- Task: keep a key-driven pinion from moving outward in a lathe chuck, while letting it turn.
- Depths are from the chuck body's rear face.
- Pinion: axis at 28, parallel to that face. The screw's line is square to the face and passes 17 mm to the side of the axis. The pinion's 35.95 mm journal has a groove 5 wide, 28 mm across its bottom, with flat walls outside 33 mm diameter.
- Body: 11 mm counterbore to 5.5; M6 thread from 7.5 to 16; then a 4.7 mm hole to 40.5. The journal's 36 mm bore cuts across this hole from 22 to 34.
- An adapter plate closes the rear face, so nothing may stand above it.
- Force from the pinion: 1 kN, across the screw. Spindle speed 2,000 r/min.
- Oil and some coolant.
- Yearly need: 15,000.

A plain tip, 4.6 mm across, does the work. It fits the 4.7 mm hole closely on both sides of the pinion, so it is a beam on two supports 12 mm apart: 1,000 × 12 / 8 / 9.6 = about 160 MPa. A short tip, held on one side only, would bend like a cantilever. The shank is 33 mm long under the head, which takes the tip about 4.5 mm past the journal's bore.

The tip is also smaller than the root of the M6 thread, so it passes through the tapped hole, and the thread never touches the pinion. The 5 mm head with its 4 mm hexagon socket sits 0.5 mm below the rear face.

At 15,000 a year, cold heading forms the head, socket and tip, and the thread is rolled. The steel is 23MnB4, hardened against wear by the groove's wall, then blackened.

The model, in OpenSCAD:

```openscad
// Retaining screw. M6 with a long plain tip; the origin is under the head.

$fn = 96;

EDGE = 0.5;  // broken edges
SCREW_D = 6;
HEAD_D = 10;
TIP_D = 4.6;
RETAINER_HEAD = 5;
RETAINER_THREAD = 8.5;
RETAINER_L = 33;
RETAINER_KEY = 4;
HEX_DEPTH = 3;

head = HEAD_D / 2;
shank = SCREW_D / 2;
tip = TIP_D / 2;
eps = 0.01;

module screw() {
    rotate_extrude()
        polygon([
            [0, -RETAINER_L], [tip - EDGE, -RETAINER_L],
            [tip, EDGE - RETAINER_L], [tip, -RETAINER_THREAD - EDGE],
            [shank, -RETAINER_THREAD], [shank, 0],
            [head, 0], [head, RETAINER_HEAD - EDGE],
            [head - EDGE, RETAINER_HEAD], [0, RETAINER_HEAD]
        ]);
}

module socket() {
    translate([0, 0, RETAINER_HEAD - HEX_DEPTH])
        cylinder(d = RETAINER_KEY / cos(30), h = HEX_DEPTH + eps, $fn = 6);
}

difference() {
    screw();
    socket();
}
```
